A mains coil and a low-voltage coil sit side by side on one square bobbin. The mains coil needs an insulating enclosure that goes on after winding. Millimetres; z runs along the bobbin from the middle of its divider.
- Surface path between the coils: at least 6.
- Mains coil and its flanges: up to 15.0 from the axis, flanges square with corners of radius 1.5, outer end at z -11.2.
- Divider: 3 thick, with a groove round it at z 0, 1 wide and 4.5 deep. Beyond it the other coil and its flange reach 15.6.
- Core: legs 16 from the axis on the ±y sides; its yoke crosses the end at z -12. Collars stand on the end flange between y -10 and 10.
- The low-voltage coil next to it may reach 145 °C in a rare fault. Flame-retardant.
- 100,000 bobbins a year.

A plain cap would slide on along the axis, but one with a key for the divider's groove can't: the key reaches in to 12.5 mm from the axis, and the mains coil's flanges stand out to 15.0. So the enclosure is made of two halves pushed on from opposite corners. Both are the same piece, turned by 180°, so one mould serves.

Polyamide 6 V0 fills thin walls and is tough enough to be pushed on. The wall is 0.6 mm, from 15.0 to 15.6 mm off the axis: flush with the neighbouring flange and 0.4 mm clear of the core's legs.

A key enters the divider's groove by 2.5 mm. Current creeping over the surface must now go round it: 0.9 + 2.5 + 0.6 + 3.1 + 0.9 = 8.0 mm.

On the sides that face the core a lip about 0.65 mm thick turns in between end flange and yoke, and stops 0.15 mm short of the collars. The halves meet at two corners, where the rounded coil lies furthest below the flanges' rims.

The model, in FreeCAD:

```python
"""Coil shroud. Half of the cap round the primary, with a key in the divider's groove and a lip between flange and yoke.
The halves meet at two corners, where the round coils lie far below the rims."""

import math
import FreeCAD as App
import Part
from FreeCAD import Vector

play = 0.15
lap_gap = 0.05
flange_w = 31.2
flange_t = 0.9
flange_taper = 0.1
divider = 3
shroud_t = 0.6
key_depth = 2.5
primary_l = 8.8
primary_z = -(divider + primary_l) / 2
collar_l = 20

out, low, lean = flange_w / 2, primary_z - primary_l / 2 - flange_t, flange_taper / 2
rim, key = out - shroud_t, shroud_t / 2


def prism(points, direction):
    return Part.Face(Part.makePolygon(points + points[:1])).extrude(direction)


wall = [(rim, low), (out, low), (out, key + lean), (rim - key_depth, key), (rim - key_depth, -key),
        (rim, -key - lean)]
wall_x = prism([Vector(x, -out, z) for x, z in wall], Vector(0, 2 * out, 0))
wall_y = prism([Vector(-out, y, z) for y, z in wall], Vector(2 * out, 0, 0))

tip, foot = collar_l / 2 + play, low - shroud_t - lean
lip_profile = [(out, low), (rim, low), (tip, low - lean), (tip, foot), (out, foot - lean)]
lip = prism([Vector(-out, y, z) for y, z in lip_profile], Vector(2 * out, 0, 0))

shroud = wall_x.multiFuse([wall_y, lip]).removeSplitter()

# The half beyond the diagonal, lap_gap away from it
reach, diagonal = 2 * out, lap_gap * math.sqrt(2)
half = prism([Vector(reach, diagonal - reach, -reach), Vector(reach, reach, -reach),
              Vector(diagonal - reach, reach, -reach)], Vector(0, 0, 2 * reach))

result = shroud.common(half).removeSplitter()
Part.show(result)
```
